Lower half of a touch guard round a valve body that runs at 80 C. Plan from the bore's axis, heights from the valve's lower face.

- The guard's outline wraps circles at (84, -108) r 180, (0, 0) r 222 and (-189, -135) r 90. It runs on towards (-264, -318) r 15 on the left and (64, -255) r 200 on the right, and ends at y -239.5.
- An upper shell laps over the outside between heights 65 and 80. Its 2.9 mm tapping screws enter at 74: nine at 98.5 mm pitch, centred on +y, and one on the left at y -184.
- M4 spacers end at height 30, at (-243, -80), (-110, -228), (0, -228), (245, -200), (243, -80). Screw heads are 2.2 mm high and must not stand proud.
- A flange of 212 mm radius passes through the floor.
- A terminal box fills y -232 to -156, heights 40 to 104, on the right.
- Nothing below height 20. Flame retardant. 400 a year.

At 400 a year a large, thin, electrically safe shell suits vacuum forming. Flame-retardant polycarbonate stands the warmth of the body, and one nominal wall of 3 mm serves throughout. The sheet thins as it is drawn, most of all at the corners, so it must start thicker than that.

Forming asks for draft and radii: the walls lean 3 degrees, though only 1.2 in the top 10 mm, where the shells lap, and the floor's edge is rounded to 6 mm. The main floor lies at height 24, with a raised bead round part of the flange.

At each spacer the floor is dimpled inwards by 3 mm. This brings the inside of the wall exactly to the spacer's end at 30 and sinks the 2.2 mm screw head below the floor.

The wall rises to 80 as the inner half of the lap, so the upper shell's skirt covers the joint. It carries 2.3 mm pilot holes in which the 2.9 mm screws cut their own thread.

After forming, a router opens the floor to 213.2 mm radius, 1.2 mm clear of the flange, and cuts the window for the terminal box with at least 1 mm round it.

The part in CadQuery (millimetres):

```python
"""Lower body shell."""

from math import acos, atan2, cos, degrees, hypot, radians, sin, tan
import cadquery as cq


def polar(r, angle, about=(0, 0)):
    return about[0] + r * cos(radians(angle)), about[1] + r * sin(radians(angle))


def oblong(x0, y0, x1, y1, r=0):
    return [(x0 + r, y0 + r, r), (x1 - r, y0 + r, r), (x1 - r, y1 - r, r), (x0 + r, y1 - r, r)]


def grown(plan, by):
    return [(x, y, r + by) for x, y, r in plan]


FLANGE_R = 212
JOINT_Y = -241
RIGHT_X = 254
BODY_ROUNDS = [(84, -108, 170), (0, 0, FLANGE_R), (-189, -135, 80)]
WALL, DRAFT, EDGE_R, JOINT_GAP, COVER_GAP = 3, 3, 6, 3, 1.2
LAP_DRAFT = 1.2
SEAM_GRIP, SEAM_PILOT = 6.8, 2.3
COVER_LOW, COVER_TOP, RIM_TOP, LAP_LOW, LAP_TOP, SEAM_Z = 24, 126, 119.5, 65, 80, 74
COVER_MID = (COVER_LOW + COVER_TOP) / 2
COVER_PLAN = [*grown(BODY_ROUNDS, 10), (-264, -318, 15), (-254, -353, -6), (-236, -363, 12), (12, -340, 204),
              (218, -364, 12), (236, -353, -6), (237, -320, 17), (64, -255, 200)]
BODY_DIMPLES = [(-243, -80), (-110, -228), (0, -228), (245, -200), (243, -80)]
DIMPLE_R, DIMPLE_DEEP = 5.5, 3
BEND_R, BEAD_CIRCLE, BEAD_TOP, BEAD_END = 4.5, 218, 127.5, 10  # the bead ends a little early
BOX_Y = -194
BOX_Z = 72
BOX_W = 76
BOX_H = 64
BOX_DEEP = 30
BOX_WINDOW = oblong(JOINT_Y - 10, BOX_Z - BOX_H / 2 - 1, BOX_Y + BOX_W / 2 + 1, BOX_Z + BOX_H / 2 + 1, 3)


def belt(plan):
    """Each circle of a plan as (centre, radius, the angle at which the outline meets it, the angle that it turns)."""
    circles = [(*c, 0)[:3] for c in plan]
    normals = [degrees(atan2(b[1] - a[1], b[0] - a[0]) - acos((a[2] - b[2]) / hypot(b[0] - a[0], b[1] - a[1])))
               for a, b in zip(circles, circles[1:] + circles[:1])]
    return [((x, y), r, start, (end - start) % 360 - 360 * (r < 0))
            for (x, y, r), start, end in zip(circles, normals[-1:] + normals, normals)]


def outline(plan, plane="XY", origin=(0, 0, 0)):
    arcs = [[polar(r, start + turn * k / 2, centre) for k in range(3)] for centre, r, start, turn in belt(plan)]
    wire = cq.Workplane(plane, origin=origin).moveTo(*arcs[0][0])
    for i, (first, middle, last) in enumerate(arcs):
        if i:
            wire = wire.lineTo(*first)
        if first != last:
            wire = wire.threePointArc(middle, last)
    return wire.close()


def prism(plan, low, high, taper):
    return outline(plan, origin=(0, 0, low)).extrude(high - low, taper=taper)


def turned(section, angle=360):
    return outline(section, "XZ").revolve(angle, (0, 0), (0, 1))


def seam(circle, middle, step, counts):
    """Evenly spaced places on the lap, round one circle of the cover and on along its tangents: (point, outward)."""
    centre, r, start, turn = belt(grown(COVER_PLAN, SEAM_GRIP - WALL))[circle]
    places = []
    for k in counts:
        wanted = (middle - start) % 360 + k * step
        bent = min(max(wanted, 0), turn)
        at = polar(r * radians(wanted - bent), start + bent + 90, polar(r, start + bent, centre))
        places.append(((*at, SEAM_Z), (*polar(1, start + bent), 0)))
    return places


BODY_SEAM = seam(1, 90, 25, range(-4, 5)) + seam(2, 180, 30, [1])


def cover_form(inset):
    """The solid under the cover's outside (inset 0) or inside (inset WALL), crown down."""
    top, rim, bend, walls = COVER_TOP - inset, RIM_TOP - inset, BEND_R - inset, grown(COVER_PLAN, -inset)
    lap_low, floor = 2 * COVER_MID - LAP_TOP, DIMPLE_R + 0.4 * inset
    bead = [(-bend - 0.6, RIM_TOP - EDGE_R), (bend + 0.6, RIM_TOP - EDGE_R), (0, BEAD_TOP - BEND_R, bend)]
    dimple = turned([(0, top - DIMPLE_DEEP), (floor, top - DIMPLE_DEEP), (DIMPLE_R + 4.9, top - bend, -bend),
                     (DIMPLE_R + 6, top), (0, top + 1)])
    bead_end = turned([(0, bead[1][1]), bead[1], (0.2, BEAD_TOP - BEND_R, bend - 0.2), (0, BEAD_TOP - inset - 0.2)])

    # the raised crown, outside the bead circle and in front of the bead's ends
    form = prism(walls, LAP_TOP, top, DRAFT).edges(">Z").fillet(EDGE_R - inset)
    for x, y in BODY_DIMPLES:
        form = form.cut(dimple.translate((x, y, 0)))
    form = form.cut(cq.Workplane("XY", origin=(0, 0, LAP_TOP)).circle(BEAD_CIRCLE).extrude(top - LAP_TOP))
    behind = cq.Workplane("XY", origin=(0, polar(BEAD_CIRCLE, BEAD_END)[1], 0))
    form = form.cut(behind.box(800, 400, 200, centered=(True, False, False)))

    # the bead and its rounded ends
    ring = turned([(BEAD_CIRCLE + x, *rest) for x, *rest in bead], 180 + 2 * BEAD_END)
    form = form.union(ring.rotate((0, 0, 0), (0, 0, 1), 180 - BEAD_END))
    for angle in (BEAD_END, 180 - BEAD_END):
        form = form.union(bead_end.translate((*polar(BEAD_CIRCLE, angle), 0)))

    round_the_flange = prism(walls, LAP_TOP, rim, DRAFT).edges(">Z").fillet(EDGE_R - inset)
    lapped = prism(grown(walls, (LAP_TOP - lap_low) * tan(radians(LAP_DRAFT))), lap_low, LAP_TOP, LAP_DRAFT)
    return form.union(round_the_flange).union(lapped).mirror("XY", (0, 0, COVER_MID))


cover = cover_form(0).cut(cover_form(WALL))

# the body's side of the joint
beyond_joint = cq.Workplane("XY", origin=(0, JOINT_Y + JOINT_GAP / 2 - 400, 0))
cover = cover.cut(beyond_joint.box(800, 400, 200, centered=(True, False, False)))

# the holes of its lap
for at, out in BODY_SEAM:
    cover = cover.cut(cq.Workplane(cq.Plane(origin=at, normal=out)).circle(SEAM_PILOT / 2).extrude(-3 * WALL))

cover = cover.cut(cq.Workplane("XY").circle(FLANGE_R + COVER_GAP).extrude(LAP_LOW))
cover = cover.cut(outline(BOX_WINDOW, "YZ", (RIGHT_X, 0, 0)).extrude(BOX_DEEP))
cover = cover.cut(
    cq.Workplane("XY", origin=(0, 0, COVER_LOW + DIMPLE_DEEP))
    .pushPoints(BODY_DIMPLES)
    .circle(5 / 2)
    .extrude(WALL + 1)
)

result = cover
```
